Two rails, 410 mm apart, lie lengthwise on a picking robot's body and hold up the plate that carries its arm, and the deck over it. Measured from the rail's middle, posts under the body's 1.5 mm top sheet offer M8 threads at −160 and +160 mm, reached from above. Cross plates 12 mm thick must rest 30 mm over the body and be held by M6 screws at −222, −98, +138 and +252 mm, which should be adjustable along the rail. The deck's end lips hang down beside the rails, with 596 mm between them. With the arm stretched forward each rail takes a bending moment of up to 125 N m at its front post. Damp air; 40 rails a year.

The M6 points should shift along the rail, and that suggests a slotted profile rather than a bar with tapped holes. A stock 30 x 30 mm section in 6063-T6 with 8 mm slots gives the height directly, and T-nuts slide in from its ends.

I saw it to 580 mm, which leaves 8 mm to each of the deck's lips. The only other work is two upright 9 mm holes, 320 mm apart. Long M8 screws pass through cross plate, rail and body sheet into the posts, so the arm's load goes down to the frame and doesn't hang on the T-nuts alone.

The weakest section is at such a hole. About 2,400 mm³ of section modulus remains there, so 125 N m gives 52 MPa, well below this alloy's yield. The profile's slots and small centre bore stay as they come, and bare aluminium is good enough for damp air.

CAD program (CadQuery, mm):

```python
"""Deck rail."""

import cadquery as cq

CLEARANCE = {3: 3.4, 4: 4.5, 5: 5.5, 6: 6.6, 8: 9.0}
POST_AT = (205, 160)
RAIL, RAIL_LENGTH = 30, 580  # 30 x 30 profile with 8 mm slots

# Outline and bore of the 30 x 30 profile
slot = (
    cq.Workplane("XZ")
    .polyline([
        (-4, -RAIL / 2), (-4, -12.8), (-8.2, -12.8), (-8.2, -10.2), (-4, -6),
        (4, -6), (8.2, -10.2), (8.2, -12.8), (4, -12.8), (4, -RAIL / 2),
    ])
    .close()
    .extrude(RAIL_LENGTH / 2, both=True)
)
bore = cq.Workplane("XZ").polygon(12, 6.8).extrude(RAIL_LENGTH / 2, both=True)

rail = cq.Workplane("XY").box(RAIL, RAIL_LENGTH, RAIL).edges("|Y").chamfer(1)
for turn in (0, 90, 180, 270):
    rail = rail.cut(slot.rotate((0, 0, 0), (0, 1, 0), turn))
rail = rail.cut(bore)

rail_holes = (
    cq.Workplane("XY")
    .pushPoints([(0, end * POST_AT[1]) for end in (-1, 1)])
    .circle(CLEARANCE[8] / 2)
    .extrude(RAIL / 2 + 0.5, both=True)
)

result = rail.cut(rail_holes)
```
